When our vacuum gate valve opens, a spring has to pull its sealing plate off the seat. Please design that spring.

It lies in a recess in the back of a second plate. The recess is 73 mm long and 38 mm wide in the middle, narrows to 10 mm at both ends and is 5.4 mm deep. A Ø5.9 post from the sealing plate comes up through the middle and ends in a Ø11 clip, which presses on the spring.

Measured from the recess floor, the clip's underside is at 3.5 mm during travel and comes down to 1.0 mm when the valve is shut. The spring should still give 40 N at 3.5 mm.

Conditions are high vacuum, no grease, a 150 °C bake and 10,000 cycles between services. The yearly need is 600.

With 1.0 mm left between floor and clip, the spring must lie almost flat when shut, so I make it a single leaf. I cut it by laser from 0.7 mm 301 spring strip and bend it into a shallow arch, which leaves 0.3 mm in hand when shut.

Fitted, the arch is 2.8 mm high under a 14 mm flat, and its tips rest on the floor 68 mm apart. Each leg is formed 3.5° steeper, which preloads it by 27 × tan 3.5° = 1.65 mm. The model shows this free shape, with an arch of 4.45 mm, which the clip presses down to 2.8 mm. The clip presses only at its rim and leaves the flat free to bend, so I estimate 27 N/mm. That is 45 N at the travel height. With 3° the preload would be 1.4 mm and the force 38 N, 2 N short of the 40 N.

When shut, the legs touch the floor from about 21 mm off the middle. The 9.4° slope of each leg is bent out within that length, and I estimate 910 MPa across the hole and more at its edge. The strip must therefore be of a temper with at least 1500 MPa tensile strength. Force and stress are both to be tested.

The legs taper from 36 mm to 8 mm, because the bending moment falls to nothing at the tips. The inside bend radius is 3 mm, over four thicknesses, so the hard strip does not crack. A Ø6.2 hole passes the post.

The part in build123d (millimetres):

```python
"""Leaf spring."""

from build123d import *

SEAT_Y = 13.5
BALL = 6
RACE_H = 0.3
DISC_T = SEAT_Y - BALL + RACE_H
LEAF_L, LEAF_W, LEAF_TIP, LEAF_T = 68, 36, 8, 0.7  # 45 N at the travel height, with the legs formed 3.5° steeper than they sit
LEAF_FLAT, LEAF_ARCH, LEAF_R, LEAF_HOLE = 14, 2.8 + 1.65, 3, 6.2  # the free arch; the clip presses it down by the 1.65


def lozenge(length, width, tip, radius=0):
    half = [(length / 2, tip / 2), (LEAF_FLAT / 2, width / 2), (-LEAF_FLAT / 2, width / 2), (-length / 2, tip / 2)]
    with BuildSketch() as s:
        Polygon(*half, *[(-x, -y) for x, y in half], align=None)
        if radius:
            fillet(s.vertices(), radius)
    return s.sketch


with BuildPart() as p:
    with BuildSketch(Plane.XZ):
        with BuildLine():
            arch = [(-LEAF_L / 2, 0), (-LEAF_FLAT / 2, LEAF_ARCH), (LEAF_FLAT / 2, LEAF_ARCH), (LEAF_L / 2, 0)]
            under = FilletPolyline(*arch, radius=LEAF_R)
            over = FilletPolyline(*[(x, z + LEAF_T) for x, z in arch], radius=LEAF_R + LEAF_T)
            Line(under @ 0, over @ 0)
            Line(under @ 1, over @ 1)
        make_face()
    extrude(amount=LEAF_W / 2, both=True)
    extrude(lozenge(LEAF_L, LEAF_W, LEAF_TIP), DISC_T, both=True, mode=Mode.INTERSECT)
    Hole(LEAF_HOLE / 2)

result = p.part
```
